Needed: 200 a year of the link between a robot arm's roll joint and its elbow. Datum: elbow centre, z up, y to the rear.

- Top: the roll joint's output ring, 54 mm across, has its face at z = 149.2 and enters the link by 2 mm. Six M3 threads, 7 deep, on 38 mm, the first at 30° from the x axis; on that axis, at +19 mm, a sliding hole, 4 deep, for a 4 mm dowel that is pressed into this link. The link above is 97 mm round and ends at z = 152.
- Bottom: the elbow housing's 46 mm neck ends at z = 66, with six M3 clearance holes on 35 mm, the first on the x axis, and two 3 mm dowels on 40 mm, at 12° and 168° from it. The neck widens below z = 57.
- The forearm folds forward to 120°. Stay above the line through (y, z) = (−47, 85), (−24, 58), (3, 43).
- Cables run through the middle; their plugs are joined, and the roll joint's screws reached, after assembly. A round-ended plastic door, 29.5 × 54.5 mm, then shuts the opening at the rear, on two M3 screws 42 mm apart.
- Bending at the top 25 N·m when the arm holds still, and at peak less than the 151 N·m that the shoulder's two drives give together, 107 N·m each about axes at right angles; roll torque 37 N·m at peak.

The link is a tube with a plate at each end, sand cast in A356. In a 3.5 mm wall about 92 mm across, 25 N·m gives 25,000 / 23,000 mm³, about 1 MPa, and even 151 N·m less than 7 MPa, so casting sets the wall and not the load.

The top plate is 8 mm thick: M3 × 14 screws then have 6 mm in the output ring. The lower plate is 7 mm thick and tapped for the neck's screws. Six 7 mm holes in it line up with the screws above, so a long driver reaches them from below before the elbow goes on. Afterwards a 22 × 28 mm window in the rear wall lets in a ratchet, and fingers for the plugs.

The outside tapers from 97 mm at the top to 93 at the bottom. The lower front is cut back in two slanted faces, through (−47, 86), (−24, 59) and (3, 44), which gives the forearm its 120°. Their edge has a 5 mm bevel. Over a floor 5 mm thick, a core with a sharp edge would come within about 2.4 mm of that bevel, too little for the 3.5 mm that casting wants. The core's underside therefore repeats the outside, bevel included, 3 mm further back and 4.5 mm higher. That leaves about 4.4 mm of wall behind the bevel at the front, and 3.7 mm at the sides, where it is thinnest.

The part in FreeCAD (millimetres):

```python
"""Upper arm."""

import math
import FreeCAD as App
import Part
from FreeCAD import Vector

UPPER_ARM = 285
J3_SEAM, J3_GAP = 133, 0.8
PILOT = 2  # depth to which an output ring enters the next link
CLEAR = {2: 2.4, 2.5: 2.9, 3: 3.4, 4: 4.5, 5: 5.5}  # ISO 273 medium
LEAD = 0.5  # lead-in of milled seats
SLIP = 0.04  # the output ring's seat is this much wider than the ring
DOWEL_PLAY = 0.02  # a dowel is pressed into one piece (m6 in H7) and slides into the other
WALL = 3.5  # cast wall
STOCK = 2  # left on a casting for machining

OUT_D, OUT_PCD, OUT_M, OUT_N = 54, 38, 3, 6
OUT_DOWEL = (4, 8)  # diameter, length
OUT_DOWEL_R = 19
LINK_DOWEL = (3, 8)
UPPER_D, UPPER_END_D, UPPER_END, UPPER_BEVEL = 97, 93, 44, 5
UPPER_TOP = UPPER_ARM - J3_SEAM - J3_GAP
SCOOP = ((-47, 86), (-24, 59), (3, UPPER_END))  # slanted faces over the elbow: y, z
HUB_T = 8  # plate that is screwed to an output ring
ELBOW_NECK_D = 46
ELBOW_NECK_Z = 57
ELBOW_NECK_TOP = 66
ELBOW_NECK_PCD, ELBOW_NECK_SCREWS, ELBOW_NECK_BORE, ELBOW_NECK_T = 35, 6, 22, 7
ELBOW_PIN_PCD, ELBOW_PIN_ANGLE = 40, 12
ELBOW_MOUTH_D = 55
HUB_HOLE, HUB_BACK_D = 28, 45
DOOR_W, DOOR_Z, DOOR_Y, DOOR_PAD_Y = 30, (103, 128), 43.8, 39  # behind the upper arm: a ratchet reaches the roll joint's screws
DOOR_WINDOW = (22, 28)
DOOR_PITCH = 42
ACCESS_D = 7  # passes an M3 head and its driver
CENTRE = [(0, 0)]


def circle_of(pcd, count, start=0):
    return [(pcd / 2 * math.cos(a), pcd / 2 * math.sin(a)) for a in (math.radians(start + 360 * k / count) for k in range(count))]


OUT_HOLES = circle_of(OUT_PCD, OUT_N, 180 / OUT_N)
OUT_PIN = [(OUT_DOWEL_R, 0)]


def turn(section):
    """Revolves a half section of (diameter, z) about the z axis."""
    points = [Vector(d / 2, 0, z) for d, z in section]
    face = Part.Face(Part.makePolygon(points + points[:1]))
    return face.revolve(Vector(0, 0, 0), Vector(0, 0, 1), 360)


def bore(d, z0, z1, at=CENTRE):
    return [Part.makeCylinder(d / 2, abs(z1 - z0), Vector(x, y, min(z0, z1))) for x, y in at]


def seat(d, mouth, floor, past=1):
    """A bore with a lead-in at its mouth."""
    out = 1 if mouth > floor else -1
    return turn([(0, floor), (d, floor), (d, mouth - out * LEAD), (d + 2 * (LEAD + past), mouth + out * past), (0, mouth + out * past)])


def stadium(width, z0, z1, y0, y1):
    """An upright slot between two depths."""
    r = width / 2
    outline = [
        Part.Arc(Vector(r, y0, z1), Vector(0, y0, z1 + r), Vector(-r, y0, z1)),
        Part.LineSegment(Vector(-r, y0, z1), Vector(-r, y0, z0)),
        Part.Arc(Vector(-r, y0, z0), Vector(0, y0, z0 - r), Vector(r, y0, z0)),
        Part.LineSegment(Vector(r, y0, z0), Vector(r, y0, z1)),
    ]
    face = Part.Face(Part.Wire([c.toShape() for c in outline]))
    return face.extrude(Vector(0, y1 - y0, 0))


def scoop():
    """All that lies under the upper arm's lower end."""
    (y0, z0), (y1, z1), end = SCOOP
    points = [(2 * y0 - y1, 2 * z0 - z1), (y1, z1), end, (60, UPPER_END), (60, 20), (2 * y0 - y1, 20)]
    face = Part.Face(Part.makePolygon([Vector(-60, y, z) for y, z in points + points[:1]]))
    block = face.extrude(Vector(120, 0, 0))
    corners = [Vector(0, y, z) for y, z in points[1:3]]
    return block.makeFillet(30, [e for e in block.Edges if any(e.CenterOfMass.distanceToPoint(c) < 0.01 for c in corners)])


def hub_top(top):
    """Machines the plate that is screwed to a roll joint's output ring."""
    face = top - PILOT
    return [
        seat(OUT_D + SLIP, top, face),
        *bore(HUB_HOLE, face, face - HUB_T - 3),
        *bore(HUB_BACK_D, face - HUB_T, face - HUB_T - 3),
        *bore(CLEAR[OUT_M], face, face - HUB_T, OUT_HOLES),
        *bore(OUT_DOWEL[0], face, face - HUB_T, OUT_PIN),
    ]


def hub_pad(top):
    """Half section of the thick middle of that plate, as cast."""
    under = top - PILOT - HUB_T - STOCK
    return [(HUB_HOLE - 2 * STOCK - 2, top + 28), (HUB_HOLE - 2 * STOCK, under), (HUB_BACK_D - 1, under), (OUT_D + 10, top - WALL)]


def upper_outside():
    part = Part.makeCone(UPPER_END_D / 2, UPPER_D / 2, UPPER_TOP - UPPER_END + 1, Vector(0, 0, UPPER_END - 1))
    part = part.rotated(Vector(0, 0, 0), Vector(0, 0, 1), 90)
    part = part.cut(scoop()).removeSplitter()
    rim = [e for f in part.Faces if isinstance(f.Surface, Part.Cone) for e in f.Edges if e.BoundBox.ZMax < UPPER_TOP - 1]
    return part.makeChamfer(UPPER_BEVEL, rim)


def upper_room(outside):
    floor, inner = ELBOW_NECK_TOP + ELBOW_NECK_T, UPPER_END_D - 2 * WALL
    part = turn([(0, UPPER_TOP + 28), *hub_pad(UPPER_TOP), (inner - 3, UPPER_TOP - WALL), (inner + 3, UPPER_TOP - WALL - 3), (inner, UPPER_END + 9), (inner - 9, UPPER_END + WALL),
                 (ELBOW_MOUTH_D + 2 * WALL + 1, UPPER_END + WALL), (ELBOW_MOUTH_D + 2 * WALL, ELBOW_NECK_Z + 3), (ELBOW_NECK_D + 9, floor - 9), (ELBOW_NECK_D + 6, floor), (0, floor)])
    part = part.common(outside.translated(Vector(0, 3, WALL + 1)))  # the core repeats the slanted faces and their bevel, so that the wall stays full behind it
    part = part.cut(stadium(DOOR_W + 6, *DOOR_Z, DOOR_PAD_Y, 60))
    neck = turn([(0, floor + 5), (ELBOW_NECK_BORE, floor + 5), (ELBOW_NECK_BORE, ELBOW_NECK_TOP - STOCK), (ELBOW_NECK_BORE - 2, UPPER_END), (0, UPPER_END)])
    return part.fuse(neck).removeSplitter()


NECK_HOLES = circle_of(ELBOW_NECK_PCD, ELBOW_NECK_SCREWS)
NECK_PINS = [circle_of(ELBOW_PIN_PCD, 1, angle)[0] for angle in (ELBOW_PIN_ANGLE, 180 - ELBOW_PIN_ANGLE)]
DOOR_MIDDLE = sum(DOOR_Z) / 2
DOOR_HOLES = [DOOR_MIDDLE + k * DOOR_PITCH / 2 for k in (-1, 1)]


def door_window():
    width, height = DOOR_WINDOW
    box = Part.makeBox(width, DOOR_Y - DOOR_PAD_Y, height, Vector(-width / 2, DOOR_PAD_Y, DOOR_MIDDLE - height / 2))
    return box.makeFillet(5.5, [e for e in box.Edges if e.BoundBox.YLength > 1])


def make_upper_arm():
    outside = upper_outside()
    part = outside.cut(upper_room(outside))
    neck_floor = ELBOW_NECK_TOP + ELBOW_NECK_T + 1
    tools = [
        *hub_top(UPPER_TOP),
        *bore(ELBOW_MOUTH_D, 0, ELBOW_NECK_Z + 1),
        seat(ELBOW_NECK_D, ELBOW_NECK_Z + 1, ELBOW_NECK_TOP),
        *bore(ACCESS_D, ELBOW_NECK_TOP, neck_floor, OUT_HOLES),
        *bore(3, ELBOW_NECK_TOP, neck_floor, NECK_HOLES),
        *bore(LINK_DOWEL[0] + DOWEL_PLAY, ELBOW_NECK_TOP, neck_floor, NECK_PINS),
        stadium(DOOR_W, *DOOR_Z, DOOR_Y, 60),
        door_window(),
        *[Part.makeCylinder(3 / 2, DOOR_Y - DOOR_PAD_Y, Vector(0, DOOR_PAD_Y, z), Vector(0, 1, 0)) for z in DOOR_HOLES],
    ]
    for tool in tools:
        part = part.cut(tool)
    return part.removeSplitter()


result = make_upper_arm()
Part.show(result)
```
